- Shields a small hydraulic cylinder and its hoses on top of a grapple from falling rubble.
- Datum: the cylinder's foot pin and its centre line. "Above" is the exposed side.
- Cylinder body: 62 mm in diameter. Its rod end stops 346 mm from the pin.
- Two posts with M8 threads carry the guard, 110 and 235 mm from the pin. Their tops are 56 mm above the centre line.
- Hoses, 17 mm thick, cross over the foot, where they reach 49 mm above the centre line, and run down both sides, 46 mm from the centre. They turn into ports underneath, whose faces lie 49 mm below the centre line and which must stay open.
- The foot pin's grease nipple faces sideways, its tip 54 mm from the centre.
- A 4 mm end plate is welded on at the rod's end. Moving lugs limit everything to 395 mm.
- 300 a year.

Stones come from above and from the sides, and the hoses leave underneath, so an open channel does the job. I cut it from 4 mm S235, bend it twice and paint it. It carries no working load, only knocks. S355 yields at half as much stress again and would dent less, but a dented guard comes off with two bolts, so I stay with S235.

Inside it is 122 mm wide, which leaves 6.5 mm beside the hoses. The roof rests on the posts, 56 mm up, and clears the hose that crosses the foot. The sides reach 45 mm below the centre line, past the cylinder's body but short of the ports.

At 375 mm it covers the cylinder's end by 29 mm. With its end plate it stops at 379, clear of the lugs.

At the foot the sides are cut away on a slant. Uncut, they would stand 7 mm in front of the grease nipple. The slant passes 15 mm from its axis, so a grease gun gets on. Two 9 mm holes take the M8 bolts.

CAD program (CadQuery, mm):

```python
"""Ram guard. z runs along the cylinder's centre line from its foot pin; the exposed side, above, is toward -y."""

import cadquery as cq

GUARD_HALF, GUARD_T, GUARD_L, GUARD_TOP, GUARD_POSTS = 65, 4, 375, 56, (110, 235)
GUARD_DEPTH = 45 + GUARD_TOP + GUARD_T
BEND_R = 6
M8_HOLE = 9


def make_ram_guard():
    # bent sheet, open toward +y
    inside = (
        cq.Workplane("XY", origin=(0, -GUARD_TOP, 0))
        .box(2 * (GUARD_HALF - GUARD_T), GUARD_DEPTH, GUARD_L, centered=(True, False, False))
        .edges("|Z and <Y")
        .fillet(BEND_R)
    )
    guard = (
        cq.Workplane("XY", origin=(0, -GUARD_TOP - GUARD_T, 0))
        .box(2 * GUARD_HALF, GUARD_DEPTH, GUARD_L, centered=(True, False, False))
        .edges("|Z and <Y")
        .fillet(BEND_R + GUARD_T)
        .cut(inside)
    )

    # sloped foot of the side flanges
    foot = (
        cq.Workplane("YZ")
        .polyline([(-20, -1), (46, -1), (46, 80)])
        .close()
        .extrude(2 * GUARD_HALF, both=True)
    )
    # post holes
    posts = (
        cq.Workplane("XZ")
        .pushPoints([(0, z) for z in GUARD_POSTS])
        .circle(M8_HOLE / 2)
        .extrude(2 * GUARD_TOP)
    )
    return guard.cut(foot).cut(posts)


result = make_ram_guard()
```
